Behind each rear rotor of a drone, a short length of boom carries the tail.

- Datum: the shoulder of the rotor's mount. A spigot 35.9 mm across and 40 mm long points aft from it.
- The tail joint's collar, 38 mm across, faces the shoulder 195 mm aft. From it a spigot of the same diameter reaches 50 mm forward.
- Covers bored 38.2 mm slide over the outside. The front one is hollow over the first 35 mm from the datum, with room for rivet heads; the rear one is open on top, from 10 mm above the boom's axis.
- A gust pushes the tail down with 80 N, acting 456 mm aft of the datum. The tail must neither twist nor pull off.
- A servo lead runs through the inside.
- Outdoors, in sun and rain; mass this far aft upsets the balance.
- Two to an aircraft, 120 a year.

The gust bends the piece most just behind the front spigot: 80 N × 416 mm = 33 N·m. Drawn 6061 tube, 38 × 0.9 mm, has a section modulus of 950 mm³ there, so the stress is 35 MPa. That is low, and the thin wall keeps mass out of the tail.

The 36.2 mm bore leaves 0.15 mm for glue round both spigots, and the outside ends flush with the tail joint's collar. The tube is sawn to 195 mm and painted.

Glue alone would hold, but a hidden bond can't be inspected, so rivets lock each end against twist and pull. At the front there are two 4.1 mm holes, 20 mm from the end, in the middle of the spigot. They lie on the left and right, where downward bending puts least stress. The rear end has one hole on top, where the cover is open, 25 mm from the end.

The model, in OpenSCAD:

```openscad
// Boom stub, drawn about its middle: y points aft and z up, and the mount's shoulder lies at y = -97.5.

$fn = 96;

RIVET_HOLE = 4.1;
BOOM_D = 48;
REAR_ROTOR_Y = 850;
REAR_COLLAR = -60;
REAR_SPIGOT_L = 40;
COLLAR = 4;
TAIL_TUBE_D = 38;
TAIL_TUBE_WALL = 0.9;
TAIL_JOINT_Y = 1112;
TAIL_JOINT_GAP = 6;
TAIL_RIVET_Y = TAIL_JOINT_Y - 28;

// Rotations that turn a drill from z to its way out
UP = [0, 0, 0];
LEFT = [0, 90, 0];
RIGHT = [0, -90, 0];

STUB_RIVET_Y = REAR_COLLAR - COLLAR - REAR_SPIGOT_L / 2;
STUB_ENDS = [REAR_ROTOR_Y - REAR_COLLAR + COLLAR, TAIL_JOINT_Y - TAIL_JOINT_GAP / 2];
STUB_MIDDLE = (STUB_ENDS[0] + STUB_ENDS[1]) / 2;
STUB_HOLES = [
    for (way = [LEFT, RIGHT]) [REAR_ROTOR_Y - STUB_RIVET_Y - STUB_MIDDLE, way, RIVET_HOLE],
    [TAIL_RIVET_Y - STUB_MIDDLE, UP, RIVET_HOLE]
];

// A sawn tube along y, centred on the origin.
module tube(d, wall, length) {
    rotate([90, 0, 0])
        linear_extrude(height = length, center = true)
            difference() {
                circle(d = d);
                circle(d = d - 2 * wall);
            }
}

// Drills, each from the boom's axis out through one wall.
module wall_holes(holes) {
    for (hole = holes)
        translate([0, hole[0], 0])
            rotate(hole[1])
                cylinder(d = hole[2], h = BOOM_D);
}

difference() {
    tube(TAIL_TUBE_D, TAIL_TUBE_WALL, STUB_ENDS[1] - STUB_ENDS[0]);
    wall_holes(STUB_HOLES);
}
```
